At the end of a wheelchair's right arm sits the joystick. Its housing is two shells that meet at the inner face of the arm's casting; design the outer one.

Datum: the housing's centre on that face; "back" is toward the arm's pivot. The casting is 8 mm thick. Its 4 mm screw holes lie at radius 38 (110°, 230° and −10° from the arm line) and 92 back, 17 to each side.

The joystick's axis lies in the parting face, 50° up from the arm line. Its neck, 33.8 mm thick, must be gripped between 64.1 and 67 mm from the centre, half by each shell. Two lugs on the neck, 38 mm across and 4 thick, lie on the parting face and must stop it turning.

The inner shell is round, radius 63. An arm cover laps over yours from behind as far as 32 back; its underside is 31.5 high. Door frames will hit it. 500 a year.

The shell has to be tough and closed. PC-ABS takes knocks well and moulds this double-curved shape with a 2.5 mm wall.

The body is a rounded dome, 34 mm high and 63 in radius at the end. Toward the pivot it narrows and drops to 27 mm, so it slips under the arm cover.

A round turret grows out of it along the joystick's axis, 50 mm across at its top. Half of a 34 mm hole lies in its rim and closes round the neck when the shells meet. Two notches on the parting face take the lugs. The turret's top is slightly gabled, so that it draws from the mould at right angles to its axis.

Five cored bosses stand on the casting and take tapping screws from the inner side. A blow on the dome goes through them into the metal rather than into the joystick.

The part in FreeCAD (millimetres):

```python
"""Right pod cap, the outer shell of the joystick's housing. x runs along the arm from its pivot, y up across it, z outward from the chair's middle plane; the brief's datum lies at (500, 0, 276)."""

import math
import FreeCAD as App
import Part
from FreeCAD import Vector

SIDES = -1, 1
WALL, DRAFT = 2.5, 1.5  # mouldings
ARM_ANGLE = 40
ARM_L = 500
ARM_Y = 276
CORE_T = 8
CORE_Y = ARM_Y + CORE_T
NECK_SCREWS = [(408, s * 17) for s in SIDES]
POD_R = 63
POD_SCREW_R = 38
POD_SCREW_ANGLES = (150, 270, 30)
POD_CAP = [(394, 48, 303, 2.4), (414, 48.5, 304, 2.4), (436, 52, 305, 2.3), (468, 59, 306.5, 2.5), (ARM_L + POD_R, POD_R, 310, 3)]
TURRET_D = 50
TURRET_TOP = 67
TURRET_HOLE = 34
LUG_X = 19
LUG_Y = 2


def polar(r, angle, about=(0, 0)):
    return about[0] + r * math.cos(math.radians(angle)), about[1] + r * math.sin(math.radians(angle))


def slope(angle):
    return math.tan(math.radians(angle))


def bosses(part, points, hole, z, body, wall=WALL):
    """Screw bosses that rise from z to a shell's wall and are cored as far; body(inset) is the shell's mass."""
    in_wall, hollow, high = body(wall / 2), body(wall + 0.2), 30
    for at in points:
        boss = Part.makeCone(1.2 * hole, 1.2 * hole + high * slope(1), high, Vector(*at, z))
        core = Part.makeCone(hole / 2, hole / 2 - high * slope(0.6), high, Vector(*at, z))
        part = part.fuse(boss.common(in_wall)).cut(core.common(hollow))
    return part.removeSplitter()


def spline(points, start, end):
    """A cubic curve through points at unit steps of its parameter, with the given end derivatives."""
    last = len(points) - 1
    poles = [points[0], points[0] + start / 3, *points[1:-1], points[-1] - end / 3, points[-1]]
    # the inner poles settle quickly, as each depends mostly on its own point
    for _ in range(40):
        for i in range(1, last):
            a = 1 / 4 if i == 1 else 1 / 6
            b = 1 / 4 if i == last - 1 else 1 / 6
            poles[i + 1] = (points[i] - poles[i] * a - poles[i + 2] * b) / (1 - a - b)
    curve = Part.BSplineCurve()
    curve.buildFromPolesMultsKnots(poles, [4] + [1] * (last - 1) + [4], [float(k) for k in range(last + 1)], False, 3)
    return curve


def hump(x, half, z0, z1, n):
    """A section across X: a superellipse of fullness n on a flat base, whose sides lean in by twice the draft."""
    lean, turns = 2 * slope(DRAFT) * (z1 - z0), [k * math.pi / 400 for k in range(401)]
    rise = [math.sin(t) ** (2 / n) if 0 < k < 400 else 0 for k, t in enumerate(turns)]
    fine = [Vector(x, (half - lean * r) * math.copysign(abs(math.cos(t)) ** (2 / n), math.cos(t)), z0 + (z1 - z0) * r) for t, r in zip(turns, rise)]
    run = [0]
    for a, b in zip(fine, fine[1:]):
        run.append(run[-1] + (b - a).Length)
    points = [fine[0]]
    for k in range(1, 12):
        s = run[-1] * k / 12
        i = sum(r <= s for r in run) - 1
        points.append(fine[i] + (fine[i + 1] - fine[i]) * ((s - run[i]) / (run[i + 1] - run[i])))
    points.append(fine[-1])
    start, end = [Vector(0, -lean, way * (z1 - z0)).normalize() * (run[-1] / 12) for way in (1, -1)]
    return Part.Wire([spline(points, start, end).toShape(), Part.LineSegment(fine[-1], fine[0]).toShape()])


def even(rows, count):
    """Rows at even steps, on curves that pass through the given ones and never overshoot them."""
    steps = [math.hypot(b[0] - a[0], max(abs(v - u) for u, v in zip(a[1:], b[1:]))) for a, b in zip(rows, rows[1:])]
    rates = [[(v - u) / h for u, v in zip(a, b)] for a, b, h in zip(rows, rows[1:], steps)]
    slopes = [rates[0], *([2 * p * q / (p + q) if p * q > 0 else 0 for p, q in zip(a, b)] for a, b in zip(rates, rates[1:])), rates[-1]]
    out = []
    for i in range(count):
        s, k = i * sum(steps) / (count - 1), 0
        while k < len(steps) - 1 and s > steps[k]:
            s, k = s - steps[k], k + 1
        t, h = s / steps[k], steps[k]
        out.append([(1 + 2 * t) * (1 - t) ** 2 * a + t * (1 - t) ** 2 * h * p + t * t * (3 - 2 * t) * b + t * t * (t - 1) * h * q
                    for a, b, p, q in zip(rows[k], rows[k + 1], slopes[k], slopes[k + 1])])
    return out


def ridge(rows, inset, dome):
    """A smooth solid on the arm's face through rows (u, half width, crest, fullness), moved in by inset. Its first row is the tip of a dome."""
    way, base = math.copysign(1, rows[1][0] - rows[0][0]), ARM_Y - 1 - inset / 2
    (tip, half, crest, n), *rest = [(u, h - inset, z - inset, n) for u, h, z, n in rows]
    nose = [(tip + way * (inset + (dome - inset) * (1 - math.sqrt(1 - f * f))), half * f, base + (crest - base) * f ** 0.7, n)
            for f in (0.12, 0.2, 0.3, 0.4, 0.5, 0.6, 0.7, 0.8, 0.87, 0.93, 0.97, 0.99, 1)]
    rest[-1] = (rest[-1][0] + way * inset, *rest[-1][1:])
    return Part.makeLoft([hump(u, h, base, z, n) for u, h, z, n in even(nose + rest, 36)], True, False, False, 8)


POD_SCREWS = [polar(POD_SCREW_R, a - ARM_ANGLE, (ARM_L, 0)) for a in POD_SCREW_ANGLES]


def turret(inset, frame):
    """The round seat of the joystick, half on each pod shell; its top is gabled for draft."""
    seat = Part.makeCone(TURRET_D / 2 + 2 - inset, TURRET_D / 2 - inset, 32 - inset, Vector(0, 0, TURRET_TOP - 32))
    corners = [Vector(-40, y, z - inset) for y, z in ((-40, TURRET_TOP - 0.7), (0, TURRET_TOP), (40, TURRET_TOP - 0.7), (40, 80), (-40, 80))]
    gable = Part.Face(Part.makePolygon(corners + corners[:1]))
    return seat.cut(gable.extrude(Vector(80, 0, 0))).transformed(frame.toMatrix())


def turret_hole(frame):
    """With two notches on the seam, for the lugs of the joystick."""
    hole = Part.makeCylinder(TURRET_HOLE / 2, 12, Vector(0, 0, TURRET_TOP - 8))
    notches = Part.makeBox(2 * LUG_X + 0.4, 2 * LUG_Y + 0.2, 12, Vector(-LUG_X - 0.2, -LUG_Y - 0.1, TURRET_TOP - 8))
    return hole.fuse(notches).removeSplitter().transformed(frame.toMatrix())


CAP_TURRET = App.Placement(Vector(ARM_L, 0, ARM_Y), App.Rotation(Vector(0, 0, 1), -ARM_ANGLE) * App.Rotation(Vector(1, 0, 0), -90))


def cap_body(inset):
    return ridge(POD_CAP[::-1], inset, POD_R).fuse(turret(inset, CAP_TURRET)).removeSplitter()


def make_right_pod_cap():
    part = cap_body(0).cut(cap_body(WALL))
    part = part.common(Part.makeBox(300, 200, 100, Vector(350, -100, ARM_Y)))
    part = part.cut(turret_hole(CAP_TURRET))
    return bosses(part, POD_SCREWS + NECK_SCREWS, 2.9, CORE_Y, cap_body)


result = make_right_pod_cap()
Part.show(result)
```
